On top of a forging manipulator there is a service deck, 1.8 m above the floor, with an open well in it. A railing to ISO 14122-3 guards the well, and it needs intermediate posts.

The top rail is a 42 mm tube with its centre 1,100 mm above the deck. A 25 mm round knee rail runs through at 600 mm. The deck plate is 20 mm thick. Posts stand 910 mm apart, and people may lean on the rail with 300 N per metre. The machine shakes with every press stroke, so no joint may work loose. It should look like the rest of the railing, which is yellow. Make 12 a year.

Each post answers for 0.91 m of rail, or 273 N at a height of 1.1 m: 300 N m at the deck. The rail's own tube, 42 x 3 mm, has a section modulus of 3,350 mm³, so it sees 90 MPa. S235 carries that, and using the same tube means one stock size to saw.

The post passes through the deck plate and ends flush with its underside, 20 mm below the top. The hole only places it: with a root gap of 1 to 2 mm the post could lean, so it is set plumb first, and the weld carries the whole 300 N m. A fillet with a 3 mm throat, right round the tube on top of the plate, has a section modulus of 4,160 mm³ and sees 72 MPa, which S235 carries too. Tacks alone won't do.

At the top the tube is notched to 42.1 mm, so it cups the rail from below and the weld follows a close joint. A 25.1 mm cross hole at 600 mm lets the knee rail run through in one length. With every joint welded, there are no screws to shake loose. It is painted yellow with the rest of the railing.

CAD program (OpenSCAD, mm):

```openscad
// Well post.

$fn = 96;

WELD_GAP = 0.1;  // the welder dresses each fit-up to a root gap of 1 to 2, and the beads aren't drawn
DECK_T = 20;
RAILING_D = 42;
RAILING_WALL = 3;
KNEE_D = 25;
WELL_RAILING_H = 1100;
WELL_KNEE_Z = 600;
eps = 1;

// Through hole along x, at height z.
module cross_hole(d, z) {
    translate([0, 0, z])
        rotate([0, 90, 0])
            cylinder(d = d, h = RAILING_D + 2 * eps, center = true);
}

height = WELL_RAILING_H;
knee = WELL_KNEE_Z;

difference() {
    translate([0, 0, -DECK_T])
        cylinder(d = RAILING_D, h = height - 8 + DECK_T);
    translate([0, 0, -DECK_T - eps])
        cylinder(r = RAILING_D / 2 - RAILING_WALL, h = height - 8 + DECK_T + 2 * eps);
    cross_hole(RAILING_D + WELD_GAP, height);
    cross_hole(KNEE_D + WELD_GAP, knee);
}
```
